The part is the flexible gear of a robot joint reducer. It carries 34 N m rated and 74 N m at each start and stop, both ways, while being bent oval twice per motor turn for 10,000 hours at 2,000 rpm.

From its rear mounting face:
- A ball bearing, 49.1 mm outside, fits its mouth with the ball row 25.3 mm up. It pushes out 0.3 mm in radius on one axis and lets in as much on the other.
- A rigid ring with 162 teeth (module 0.3, 20 degrees, profile shift 4.8 modules, tips 51.15, roots 51.9 mm) ends 29 mm up.
- A housing ring, 90 mm across, lies 3 mm up. On an 84 mm circle are 12 bolts M3 from 15 degrees, four M3 screws from 30 degrees, and two 3 mm dowels at 90 and 270 degrees, 1.6 mm proud.
- A customer's flange centres in a 70 mm H7 bore at the rear.
- A turning ring with a 51.5 mm bore begins 4.4 mm up.

The ratio is 80 with the rigid ring held, and 81 as mounted here, with this gear held; 5,000 a year.

Billions of bends make fatigue the governing case. I use 42CrMo4, tempered to about 40 HRC as hollow bar, then turned, hobbed and ground, so no later quench can warp it.

The bolts lie outside the tube, so a diaphragm runs outwards to a 3 mm rim. The tube wall is 0.3 mm: 74 N m gives 64 MPa of shear. The diaphragm is about 0.3 mm thick at both ends and 0.185 mm at 58 mm across, where it lets the tube rock; shear there is 74,000/(2π × 29² × 0.185) = 76 MPa. Bending adds to this, so life needs a test.

Ratio 80 against 162 teeth means 160. Tips of 51.2 mm go in 0.325 mm on the long axis. The tube cones when deflected, so the teeth are hobbed 0.07 mm deeper at the mouth and 0.045 mm shallower at the rear. They are 10 mm wide, with a ramp behind. Blind holes in the rim take the dowels.

The model, in build123d:

```python
"""Flexspline. Rim, diaphragm, tube and teeth in one; the rear face is at z = 0."""

import math
from build123d import *

HEAD_H = 3
SCREWS = 4  # through the rim into the housing ring
BOLT_HOLE = 3.5
DRILL_POINT = 140
EDGE = 0.4  # chamfer of outer edges and lead-ins
MOUTH = 0.2  # chamfer of holes and fine edges
LEAD_IN = 0.3  # chamfer of small seats and slots
PILOT_PLAY = 0.02  # on the diameter of the dowels in the rim
FLEX_TEETH = 160
MODULE, PRESSURE_ANGLE, HOB_TIP_R = 0.3, 20, 0.11  # a stock hob, shifted out to the 50.8 tooth circle of size 20
FLEX_SHIFT = 4.8
FLEX_TIP_D = 51.2
REAR_RISE, MOUTH_SINK, TAPER_L = 0.045, 0.07, 7
REAR_TIP_DROP = 0.1  # behind the taper the tips fall away, to enter the mesh freely
TIP_RELIEF_H = 0.08
OUTSIDE_D, LENGTH = 90, 29  # LENGTH runs from the rear face to the mouth
RIM_T, RIM_BORE = 3, 70  # the bore centres the customer's flange, 70 H7
OUTER_CIRCLE, OUTER_BOLTS = 84, 12  # size 20 flange: 12 x M3 on 84
FLEX_BORE = 49.1
FLEX_WALL = 0.3  # of the tube, and of the diaphragm at the rim
WAIST_D, DISH, FOOT_RISE = 58, 0.2, 0.25
BEND_R, ROOT_R = 1.5, 0.6
FACE_WIDTH, TOOTH_RAMP = 10, 1.5
DOWELS = 2
RIM_SEAT_DEPTH, RIM_DRILL_DEPTH = 1.7, 2.2
PIN_D = 3
PIN_DRILL_D = 2.8
HUB_L = 20
HUB_PROUD = 5
FLANGE_T = 3.2
DISC_T = 3.5
END_PLAY = 0.1  # between the input hub's flange, the coupling disc and the cam, which set the height of the ball row
CAM_H = 8
BEARING_W = 7.2
RIM_Z = HEAD_H
HUB_Z = RIM_Z + LENGTH + HUB_PROUD - HUB_L
DISC_Z = HUB_Z + FLANGE_T + END_PLAY
CAM_Z = DISC_Z + DISC_T + END_PLAY
SHOULDER_H = CAM_H - BEARING_W
BEARING_Z = CAM_Z + SHOULDER_H
BALL_ROW = BEARING_Z + BEARING_W / 2 - RIM_Z  # above the flexspline's rear face
OUTER_BOLT_AT = 180 / OUTER_BOLTS  # from +x
REAR_SCREW_AT = 2 * OUTER_BOLT_AT  # from +x
DOWEL_AT = 6 * OUTER_BOLT_AT  # from +x


def polar(radius, angle):
    return radius * math.cos(math.radians(angle)), radius * math.sin(math.radians(angle))


def corners(sketch, *points):
    """The vertices of a sketch that lie nearest to the points."""
    return [sketch.vertices().sort_by_distance(point)[0] for point in points]


def blind_hole(d, depth, core_d, core_depth, mouth=MOUTH, point_angle=DRILL_POINT):
    """A tapped or fitted hole that enters at z = 0 and runs toward -z, with its chamfer and the drill's point."""
    point = core_d / 2 * math.tan(math.radians(90 - point_angle / 2))
    with BuildPart() as hole:
        with BuildSketch(Plane.XZ):
            Polygon((0, 0), (0, -core_depth - point), (core_d / 2, -core_depth), (core_d / 2, -depth), (d / 2, -depth),
                    (d / 2, -mouth), (d / 2 + mouth, 0), align=None)
        revolve()
    return hole.part


def flank(teeth, shift, low_d, high_d):
    """Three points up an involute flank, as (radius, angle from the middle of the tooth)."""
    def involute(angle):
        return math.tan(angle) - angle

    pressure = math.radians(PRESSURE_ANGLE)
    base_d = teeth * MODULE * math.cos(pressure)
    at_base = (math.pi / 2 + 2 * shift * math.tan(pressure)) / teeth + involute(pressure)
    return [(d / 2, math.degrees(at_base - involute(math.acos(base_d / d)))) for d in (low_d, (low_d + high_d) / 2, high_d)]


def root_fillet(shift):
    """Four points on the curve that the hob's rounded tip leaves, from the root up to the involute, as (radius, angle from the middle of the gap)."""
    pressure, pitch_r = math.radians(PRESSURE_ANGLE), FLEX_TEETH * MODULE / 2
    rise = (shift - 1.25) * MODULE + HOB_TIP_R
    aside = math.pi * MODULE / 4 - (1.25 * MODULE - HOB_TIP_R) * math.tan(pressure) - HOB_TIP_R / math.cos(pressure)
    points = []
    for normal in (math.radians(angle) for angle in (70, 45, 30, PRESSURE_ANGLE)):
        across, out = rise / math.tan(normal) - HOB_TIP_R * math.cos(normal), pitch_r + rise - HOB_TIP_R * math.sin(normal)
        points.append((math.hypot(across, out), math.degrees((rise / math.tan(normal) + aside) / pitch_r - math.atan2(across, out))))
    return points


def flex_gap_section(z, rise):
    """One gap of the flexspline, on +x, as the hob cuts it when it stands so much further out than over the balls."""
    shift = FLEX_SHIFT + rise / MODULE
    root = root_fillet(shift)
    side = [(r, 180 / FLEX_TEETH - a) for r, a in flank(FLEX_TEETH, shift, 2 * root[-1][0], FLEX_TIP_D + 2 * rise + TIP_RELIEF_H)]
    rising, falling = [polar(r, -a) for r, a in side], [polar(r, a) for r, a in side[::-1]]
    with BuildSketch(Plane.XY.offset(z)) as section:
        with BuildLine():
            ThreePointArc(*rising)
            Line(rising[-1], falling[0])
            ThreePointArc(*falling)
            Spline(falling[-1], *(polar(r, a) for r, a in root[-2::-1]), *(polar(r, -a) for r, a in root[:-1]), rising[0])
        make_face()
    return section.sketch


def hob_path():
    """The hob's way along the teeth, as (height, how much further out it stands than over the balls)."""
    return [(LENGTH - FACE_WIDTH - TOOTH_RAMP, REAR_RISE), (LENGTH - TAPER_L, REAR_RISE), (BALL_ROW, 0), (LENGTH, -MOUTH_SINK)]


def flex_gap():
    with BuildPart() as gap:
        loft([flex_gap_section(z, rise) for z, rise in hob_path()], ruled=True)
    return gap.part


# Drawn round, as it comes off the machines; in the unit the wave generator springs its mouth oval and into mesh
bore, tips, gap = FLEX_BORE / 2, FLEX_TIP_D / 2, flex_gap()
tube, floor, band = bore + FLEX_WALL, RIM_T - FLEX_WALL, LENGTH - FACE_WIDTH
with BuildPart() as flexspline:
    with BuildSketch(Plane.XZ) as section:
        Polygon((RIM_BORE / 2, 0), (OUTSIDE_D / 2, 0), (OUTSIDE_D / 2, RIM_T), (WAIST_D / 2, RIM_T), (tube, RIM_T + FOOT_RISE),
                (tube, band - TOOTH_RAMP), (tips - REAR_TIP_DROP, band), (tips, LENGTH - TAPER_L), (tips, BALL_ROW), (tips - MOUTH_SINK, LENGTH),
                (bore, LENGTH), (bore, floor + DISH), (RIM_BORE / 2, floor), align=None)
        fillet(corners(section, (bore, floor + DISH)), BEND_R)
        fillet(corners(section, (tube, RIM_T + FOOT_RISE)), BEND_R - FLEX_WALL)
        fillet(corners(section, (RIM_BORE / 2, floor)), ROOT_R)
        chamfer(corners(section, (RIM_BORE / 2, 0), (OUTSIDE_D / 2, 0), (OUTSIDE_D / 2, RIM_T)), EDGE)
        chamfer(corners(section, (tips, LENGTH), (bore, LENGTH)), MOUTH)
    revolve()
    with PolarLocations(OUTER_CIRCLE / 2, OUTER_BOLTS, OUTER_BOLT_AT), Locations(Rotation(180, 0, 0)):
        CounterSinkHole(BOLT_HOLE / 2, BOLT_HOLE / 2 + MOUTH, counter_sink_angle=90)
    with PolarLocations(OUTER_CIRCLE / 2, SCREWS, REAR_SCREW_AT), Locations(Rotation(180, 0, 0)):
        CounterSinkHole(BOLT_HOLE / 2, BOLT_HOLE / 2 + MOUTH, counter_sink_angle=90)
    with Locations((0, 0, RIM_T)), PolarLocations(OUTER_CIRCLE / 2, DOWELS, DOWEL_AT):
        add(blind_hole(PIN_D + PILOT_PLAY, RIM_SEAT_DEPTH, PIN_DRILL_D, RIM_DRILL_DEPTH, LEAD_IN, 180), mode=Mode.SUBTRACT)
    with PolarLocations(0, FLEX_TEETH):
        add(gap, mode=Mode.SUBTRACT)

result = flexspline.part
```
